Each arm of a spraying drone ends in a green position lamp, and this is its window. It closes the open end of a tube, 40 mm outside and 37.6 mm inside, and holds a round circuit board, 33 mm across and 1.6 mm thick, whose LEDs face outward and draw 1.2 W. The light must be seen from the side as well as from the end. Nothing limits its length outside the tube. It meets sun, crop chemicals, daily hosing and knocks in transport, and 1,600 are needed a year.

A closed dome lets light out sideways and sheds water, so the lens stands 24 mm out of the tube instead of lying flush. Polycarbonate takes the knocks, and at 1,600 a year a small mould pays for itself. Bare, though, it yellows in the sun, and the solvents in some crop sprays craze it, so the lens is moulded in a UV-stabilised grade, and its outside gets the hard coat that car headlamps have. The coat ends at the shoulder, and leaves the spigot bare for the silicone.

- A 37.1 mm spigot, 7 mm long, enters the tube with 0.25 mm of room all round for a silicone bed. A drawn tube's wall may be 10% over size, which narrows the bore by 0.24 mm: a 37.5 mm spigot, with only 0.1 mm across, would not enter such a tube, and this one still has 0.26 mm.
- The 41 mm shoulder covers the tube's cut edge by 0.5 mm.
- Inside, a 33.4 mm recess takes the board, which stops against a ledge 3 mm below the shoulder. The board thus lies within the tube, behind the dome. There the tube's edge hides the LEDs from an eye straight to the side, and a clear dome would look dark; the polycarbonate is therefore a light-diffusing grade too, so that the whole dome glows.
- The mould parts at the shoulder, the widest place. The inside tapers by about 1° and the spigot by a little more, so both leave the tool cleanly.

CAD program (FreeCAD, mm):

```python
"""Lamp lens, of UV-stabilised, light-diffusing polycarbonate, hard-coated outside down to the shoulder."""

import math

import FreeCAD as App
import Part
from FreeCAD import Vector

TUBE_D = 40
TUBE_WALL = 1.2
LENS_D = 41
LENS_H = 24
LENS_SPIGOT = 7
LENS_LEDGE = -3
LAMP_BOARD_D = 33


def dome_arc(top, x, z):
    """Arc in the XZ plane from the axis at height top, level there, to (x, z)."""
    h = top - z
    radius = (x**2 + h**2) / (2 * h)
    half = math.atan2(h, x)
    middle = Vector(radius * math.sin(half), 0, top - radius * (1 - math.cos(half)))
    return Part.Arc(Vector(0, 0, top), middle, Vector(x, 0, z)).toShape()


def make_lamp_lens():
    # The spigot also enters a tube whose wall is 10% over size
    r, spigot, room = LENS_D / 2, TUBE_D / 2 - TUBE_WALL - 0.25, LAMP_BOARD_D / 2 + 0.2
    points = [
        (r - 1.5, 15),
        (r - 1, 3.5),
        (r - 0.04, 2.5),
        (r, 0),
        (spigot, 0),
        (spigot - 0.15, -LENS_SPIGOT),
        (room + 0.1, -LENS_SPIGOT),
        (room, LENS_LEDGE),
        (room - 0.8, LENS_LEDGE),
        (room - 1.1, 14),
    ]
    edges = Part.makePolygon([Vector(x, 0, z) for x, z in points]).Edges
    edges.append(dome_arc(LENS_H - 2.5, room - 1.1, 14))
    edges.append(Part.makeLine(Vector(0, 0, LENS_H - 2.5), Vector(0, 0, LENS_H)))
    edges.append(dome_arc(LENS_H, r - 1.5, 15))
    profile = Part.Face(Part.Wire(edges))
    return profile.revolve(Vector(0, 0, 0), Vector(0, 0, 1), 360)


result = make_lamp_lens()
Part.show(result)
```
